This panel covers the front half of the right side beam of a laser cutter's bed, a painted steel tube 400 mm high with 14 mm walls, and hides the edge of a guideway seat that rises 15 mm above it. From the beam's front end and underside, the neighbouring rear panel ends on a slanted line from 2127 mm back at the bottom to 1852 mm at the top, and three brackets for a cable tray are bolted through to the beam 250, 950 and 1700 mm back, each by two M8 screws 32 mm apart and 42 mm up. A moving guard passes 5.8 mm outside the beam's face from 410 mm up, so nothing there may stand proud, and a drive pinion that reaches 12.7 mm beyond that face passes 416 mm up; 300 are needed a year.

The moving guard leaves no room for a folded edge at the top, so the panel is a flat laser-cut sheet of 1.5 mm DC01. It leaves 4.3 mm to the guard. The beam behind keeps it flat.

It is 411 mm high and starts 3 mm above the beam's underside, so it stands 14 mm above the beam and covers nearly all of the seat's edge. It can't go higher, as the drive pinion passes 2 mm above its top. Gaps of 1 mm at the front and about 2 mm at the slanted seam take up the tolerance of the welded bed.

Eleven M5 button screws hold it, five along the top and six along the bottom, in threads cut straight into the 14 mm wall. The upper row is 374 mm up, below the guard's path. Six 9 mm holes let the bracket screws through, which clamp the sheet as well.

The part in FreeCAD (millimetres):

```python
"""Right front panel.

x runs from the bed's middle, with the right side at -x; y from the beam's rear end, so that its front end is at 4300;
z from the floor, so that the beam's underside is at 125.
"""

import FreeCAD as App
import Part
from FreeCAD import Vector

T = 1.5  # sheet for covers
BED_L = 4300
BED_X = 1050
SKIN_X = BED_X + T
SKIN_Z0 = 128
SKIN_Z1 = 539
SPLIT_Y0, SPLIT_Y1 = 2175, 2450  # the slanted seam of the side panels
DUCT_Z0 = 207
BRACKET_Y = (200, 780, 1700, 2600, 3350, 4050)
X = Vector(1, 0, 0)
CLEAR = {5: 5.5, 8: 9}


def panel_screws(top, bottom):
    return [(y, 499) for y in top] + [(y, 150) for y in bottom]


def clearance(d, places):
    return [Part.makeCylinder(CLEAR[d] / 2, T + 2, Vector(-SKIN_X - 1, y, z), X) for y, z in places]


FRONT_PANEL_SCREWS = panel_screws((2500, 2943, 3415, 3889, 4278), (2230, 2700, 3100, 3474, 3842, 4278))
BRACKET_SCREWS = [(y + dy, DUCT_Z0 - 40) for y in BRACKET_Y for dy in (-16, 16)]
low = SPLIT_Y0
high = SPLIT_Y1
end = BED_L - 1

outline = [(low, SKIN_Z0), (end, SKIN_Z0), (end, SKIN_Z1), (high, SKIN_Z1), (low, SKIN_Z0)]
profile = Part.makePolygon([Vector(-SKIN_X, y, z) for y, z in outline])
panel = Part.Face(profile).extrude(X * T)

result = panel.cut(clearance(5, FRONT_PANEL_SCREWS) + clearance(8, BRACKET_SCREWS))
Part.show(result)
```
